A gripper needs a camera that watches its fingertips and the ground just beyond them. Please design the bracket, 20 a year.

Measure from the horn that turns the gripper: x along the tool, z up from the turning axis. The gripper's housing has a flat top at z 15, from x 5.5 to 43 and y ±16.5. Two screw holes pass through its roof at x 21.5, y ±5, for 2.2 × 9.5 mm tapping screws driven from inside. The roof is 4.6 mm thick there, and counterbores leave 2 mm for the screws to clamp. The fingertips end at x 106, z 0.

The camera is a board 32 mm square, 12 g, with four holes on a 28 mm square and a lens barrel 10 mm across and 15 long. Its plug sticks out 12 mm at the back, and a 2.3 mm lead runs down to the wrist. The gripper's moving parts rise to z 30.5 from x 53 onwards, so the lens has to look over them. It gets knocked about in use.

To look over the moving parts, the lens has to sit high and well back. The stem rises from the housing's top, leans back, and carries a plate whose middle is 64 mm above the turning axis.

The plate tilts 24° down. The line of sight then crosses the tool's axis 54 mm beyond the fingertips, so the tips appear in the lower part of the picture and the ground ahead in the middle.

The plate is 36 × 35 mm and 5 mm thick. The board is screwed to its back with four tapping screws, and the lens looks through a 10.8 mm hole, so the plate shields the board from the front. It doesn't shield the lens, whose barrel stands 10 mm out of the plate and would take a knock from ahead first. So the hole has a collar round the barrel, with a 2 mm wall, and the knock lands on the collar. It stands on the floor of the 1.5 mm recess in the plate's face and is 12.5 mm high, which brings it 1 mm past the barrel. The plate leaves the board's back and plug bare. They need a printed cap, which is a piece of its own, since the board goes in from behind. The gripper's designer is asked for it: 32 mm square like the board, with a 2 mm wall, 1 mm clear of the plug and open below for the lead. Its four feet, 3 mm thick, lie under the heads of the board's screws, which become 2.2 × 9.5 mm, 3 mm longer, and so hold as deep in the plate as before. The plate's pilot holes suit them as they are. Until the cap is fitted, a knock from behind can still break the board or its plug.

The foot is 15 × 21 mm and 3 mm thick, with two pilot holes, 8.2 mm deep, that run up into the stem. The stem widens towards the plate, and a rib in front stiffens it where it leaves the foot. A clip on its back holds the lead.

It is printed in PA12 on its side, so a knock from front or rear bends it along the layers.

The part in CadQuery (millimetres):

```python
"""Camera stem. Leans back from the gripper's top and holds the wrist camera looking down at the finger tips."""

import math

import cadquery as cq

PILOT_22 = 1.7
PALM_TOP = 15
STEM_SCREWS = [(21.5, -5), (21.5, 5)]
STEM_CLIP, LEAD_D = (10.5, 0, 30), 2.3  # holds the camera's lead
STEM_HEAD, STEM_TILT, STEM_PLATE = (9.5, 0, 49), 24, (36, 35, 5)
WRIST_CAMERA_HOLES = 28
STEM_COLLAR = (14.8, 12.5)  # diameter, and height from the recess's floor: 1 mm past the lens barrel


def rounded(width, height, r):
    return cq.Sketch().rect(width, height).vertices().fillet(r).reset()


def blend(sections, ruled=False):
    """Lofts through rounded rectangles, each given as (z, x0, x1, half width)."""
    wires = [
        rounded(x1 - x0, 2 * half, 1)
        .moved(cq.Location(cq.Vector((x0 + x1) / 2, 0, z)))
        .faces()
        .val()
        .outerWire()
        for z, x0, x1, half in sections
    ]
    return cq.Workplane(obj=cq.Solid.makeLoft(wires, ruled))


def lead_clip(plane, d):
    """Snaps round a lead that runs along the plane's z; it opens toward the plane's y."""
    body = cq.Workplane(plane).placeSketch(
        rounded(d + 2.4, d + 4.4, 1).moved(cq.Location(cq.Vector(0, -1.5, 0)))
    ).extrude(2, both=True)
    bore = cq.Workplane(plane).circle(d / 2).extrude(2, both=True)
    mouth = cq.Workplane(plane).center(0, (d + 2) / 2).rect(d - 0.5, d + 2).extrude(2, both=True)
    return body.cut(bore).cut(mouth)


tilt = math.radians(STEM_TILT)
STEM_PLANE = cq.Plane(STEM_HEAD, (0, 1, 0), (math.cos(tilt), 0, -math.sin(tilt)))
STEM_PLANE = cq.Plane(
    STEM_PLANE.toWorldCoords((0, STEM_PLATE[1] / 2 - 1, 0)), (0, 1, 0), STEM_PLANE.zDir
)
CLIP_PLANE = cq.Plane(STEM_CLIP, (0, 1, 0), (-math.sin(tilt), 0, math.cos(tilt)))

width, height, thick = STEM_PLATE
top = PALM_TOP + 3

part = (
    cq.Workplane("XY", origin=(23.5, 0, PALM_TOP))
    .rect(15, 21)
    .extrude(top - PALM_TOP)
    .edges("|Z")
    .fillet(1.5)
    .faces(">Z")
    .edges()
    .fillet(0.6)
)

# the stem blends into its foot
part = part.union(
    blend([(top, 17, 29.5, 9.8), (top + 1, 18, 28, 9.2), (top + 3.5, 18, 24.5, 8.8)], ruled=True)
)
part = part.union(
    blend(
        [
            (top, 18.5, 27.5, 9),
            (top + 9, 15.5, 22, 10),
            (STEM_HEAD[2] + 1, STEM_HEAD[0] - 3.5, STEM_HEAD[0], 16),
        ]
    )
)
part = part.union(
    cq.Workplane("XZ")
    .polyline([(23, top), (29, top), (12, top + 25), (10, top + 25)])
    .close()
    .extrude(1.5, both=True)
)

plate = cq.Sketch().rect(width, height).vertices().chamfer(2).reset()
part = part.union(cq.Workplane(STEM_PLANE).placeSketch(plate).extrude(-thick))
for recess in (rounded(width - 6, height - 12, 2), rounded(width - 14, height - 6, 2)):
    part = part.cut(cq.Workplane(STEM_PLANE).placeSketch(recess).extrude(-1.5))
part = part.cut(cq.Workplane(STEM_PLANE).circle(5.4).extrude(-thick))
part = part.cut(
    cq.Workplane(STEM_PLANE)
    .rarray(WRIST_CAMERA_HOLES, WRIST_CAMERA_HOLES, 2, 2)
    .circle(PILOT_22 / 2)
    .extrude(-thick)
)

# the collar takes knocks for the lens
part = part.union(
    cq.Workplane(STEM_PLANE)
    .workplane(offset=-1.5)
    .circle(STEM_COLLAR[0] / 2)
    .circle(5.4)
    .extrude(STEM_COLLAR[1])
)

part = part.cut(
    cq.Workplane("XY", origin=(0, 0, PALM_TOP))
    .pushPoints(STEM_SCREWS)
    .circle(PILOT_22 / 2)
    .extrude(8.2)
)
part = part.union(lead_clip(CLIP_PLANE, LEAD_D))

result = part
```
